- Closes the inboard side of a crawler's track frame and backs three crossbeam joints.
- Datum: x rearward from the middle joint, z up from the ground.
- The frame runs from x -1,060 to 665, between a roller strip at z 178 and the underside of the frame's top at z 365. Its lower front corner is cut off from (-1,060, 268) to (-1,015, 178).
- Joint plates sit on the inboard face at x -520, 0 and 520. Each has M20 bolts at ±96, z 230, 277.5 and 325, whose tips come 1 mm through, and 16 mm dowel holes at ±50, z 220. Tapping and reaming follow assembly.
- Two guide rails, 20 mm high, are welded to the back of the wall from x -1,050 to -555, centred at z 229.5 and 332.5. They partly cover the front joint's holes at (-616, 230), (-616, 325) and (-570, 220).
- A grease valve, 22 across flats, lies about 105 mm behind the wall at x -172 to -147, z 281. A spanner and grease gun must reach it. Its cover has screws at x -169, z 201 and 349.
- Any one joint may bring 31 kN down.
- Mud and washing; 400 a year.

The wall is a flat plate with many openings, so it is laser-cut from 10 mm S355, which welds readily to the rest of the frame. Its outline follows the frame, including the cut front corner.

Behind each joint plate are eight 22 mm holes. They let the M20 tips through and give the tap and reamer room to run out, so the joint plates can be finished after welding. Where the guide rails cover three of the front joint's holes, that room is only the wall's own 10 mm. A tap with a lead of three threads, 7.5 mm, and a machine reamer with a short lead fit in it; a tap with a longer lead would strike the rail. The lower rail is 2 mm lower than the bolt hole behind it is wide, so its weld must break off at that hole, x -616, as well as at the dowel hole, x -570, or it would run into them.

The window for the grease valve is 56 x 124 mm with 15 mm corners. It is tall rather than long, because a spanner on a valve that points along the frame swings up and down. Above and below it 63 mm of wall remain in all, or 47 mm through the cover's screw holes: if this wall alone took the 31 kN there, it would bear 31,000 / 470 = 66 MPa in shear. Two M8 threads in the plate itself take the cover's screws, so nothing loose sits behind it.

CAD program (build123d, mm):

```python
"""Inner wall, drawn lying flat: x is the brief's x, y is the brief's z, and z is the plate's thickness."""

from build123d import *

BEAM_T = 10
BEAM_TOP = 375
BEAM_FOOT = 178
NOSE_X = -1060
TAIL_X = 665
NOSE_CUT = (45, 90)
GREASE_X = -169
GREASE_Z = 275
GREASE_WINDOW = (56, 124)
GREASE_SCREW = 74
CROSS_XS = (-520, 0, 520)
DOWELS = [(-50, 220), (50, 220)]
FLANGE_BOLTS, M20_HOLE = [(x, z) for x in (-96, 96) for z in (230, 277.5, 325)], 22

top = BEAM_TOP - BEAM_T
with BuildPart() as wall:
    with BuildSketch():
        Polygon((NOSE_X, top), (NOSE_X, BEAM_FOOT + NOSE_CUT[1]), (NOSE_X + NOSE_CUT[0], BEAM_FOOT), (TAIL_X, BEAM_FOOT), (TAIL_X, top), align=None)
        with Locations((GREASE_X, GREASE_Z)):
            RectangleRounded(*GREASE_WINDOW, 15, mode=Mode.SUBTRACT)
            with GridLocations(0, 2 * GREASE_SCREW, 1, 2):
                Circle(4, mode=Mode.SUBTRACT)  # M8
        with Locations(*[(x + dx, z) for x in CROSS_XS for dx, z in FLANGE_BOLTS + DOWELS]):
            Circle(M20_HOLE / 2, mode=Mode.SUBTRACT)  # behind the joint plates: room for the bolts' tips, the tap and the reamer
    extrude(amount=BEAM_T)

result = wall.part
```
